Background: the piston of a reagent pump has a PTFE jacket that seals in a glass cylinder. This part stiffens the jacket and links it to the adjusting screw above.

- Jacket: closed at the bottom, bore 9.9 mm, 57 mm deep. Its sealing land is centred 4 mm above the bore's floor. Above the land it is 11.1 mm across, and slides in a glass bore of 11.3 mm.
- A rubber O-ring, 7.5 x 1.5, must press the land outwards from inside the bore.
- Adjusting screw: plastic, with a socket of 9.9 mm, 12 mm deep. Its end lies 175.5 mm above the jacket's floor.
- Both joints are permanent and must outlast repeated steam at 121 °C, which relaxes plastics.
- Load: 20 N in compression, about 10 N in tension.
- The hand lifts this part at each stroke, so weight counts.
- No liquid reaches it, but vapour may. The reagents include ethanol, bleach and hydrochloric acid.
- 20,000 a year.

Tube of nickel alloy C-276, 10 mm across with 2 mm walls, suits all of this: stiff, untroubled by steam, and 77 g where a solid bar would weigh 121 g. It is sawn to length, then turned at the ends.

Stainless tube would be cheaper, and 7 g lighter. But fumes of hydrochloric acid and bleach pit stainless steel, even 316, and above the jacket the tube is bare. C-276 withstands both.

At 10 mm it is a 0.1 mm press fit in both plastic bores. The ends are knurled as well, because steam will relax that grip. The tube swells the jacket to 11.2 mm, which leaves only 0.1 mm in the glass, so the crests of the lower knurl are turned back to 10 mm.

The lowest 8 mm is turned down to 9.4 mm, so that it stands clear of the jacket and leaves the land free to flex. In its middle, 4 mm up and so right behind the land, is a groove 2 mm wide with a 7.5 mm root. Between root and jacket the O-ring has 1.2 mm, a squeeze of a fifth.

The wall under the groove is 0.75 mm. That is 15.9 mm² of metal, and 20 N puts only 1.3 N/mm² on it.

CAD program (CadQuery, mm):

```python
"""Piston core, of nickel alloy C-276. Its nose stands clear of the jacket, and carries the O-ring in a groove."""

import cadquery as cq

SMALL_O_RING = (7.5, 1.5)
BOTTLE_H = 227.5
ADAPTER_DEPTH = 23
ADAPTER_H = 25.5
ADAPTER_NECK_H = 12.5
RING_H = 15.5
RING_DEPTH = 13
BLOCK_H = 54
FLOOR_H = 29
JACKET_END = 3
CORE_D = 10
CORE_WALL = 2
CORE_CHAMFER = 0.4
CORE_NOSE_D = 9.4
CORE_NOSE_L = 8
GROOVE_W = 2
GUARD_FOOT_H = 2.5
MOUNT_H = 10.5
TRIM_DROP = 2.5
SOCKET_DEPTH = 12
HEAD_TO = 141.5
LIP_H = 5
ADAPTER_Z = BOTTLE_H - ADAPTER_DEPTH
BLOCK_Z = ADAPTER_Z + ADAPTER_H + ADAPTER_NECK_H
FLOOR_Z = BLOCK_Z + FLOOR_H
GUARD_Z = BLOCK_Z + BLOCK_H
RING_Z = GUARD_Z + GUARD_FOOT_H - RING_DEPTH
SLEEVE_Z = RING_Z + RING_H + 3
MOUNT_Z = SLEEVE_Z + HEAD_TO + LIP_H - MOUNT_H
CORE_L = MOUNT_Z - TRIM_DROP + SOCKET_DEPTH - FLOOR_Z - JACKET_END

r, nose, root, edge = CORE_D / 2, CORE_NOSE_D / 2, SMALL_O_RING[0] / 2, CORE_CHAMFER
low, high = (CORE_NOSE_L - GROOVE_W) / 2, (CORE_NOSE_L + GROOVE_W) / 2
# Both ends are knurled, to hold in jacket and screw after steam has relaxed them; drawn smooth
# The lower knurl's crests are turned back to CORE_D, so that the jacket stays free in the glass
core = (
    cq.Workplane("XZ")
    .polyline([
        (r - CORE_WALL, 0), (nose - edge, 0), (nose, edge),
        (nose, low), (root, low), (root, high), (nose, high), (nose, CORE_NOSE_L),
        (r, CORE_NOSE_L + 1), (r, CORE_L - edge), (r - edge, CORE_L), (r - CORE_WALL, CORE_L),
    ])
    .close()
    .revolve(360, (0, 0, 0), (0, 1, 0))
)

result = core
```
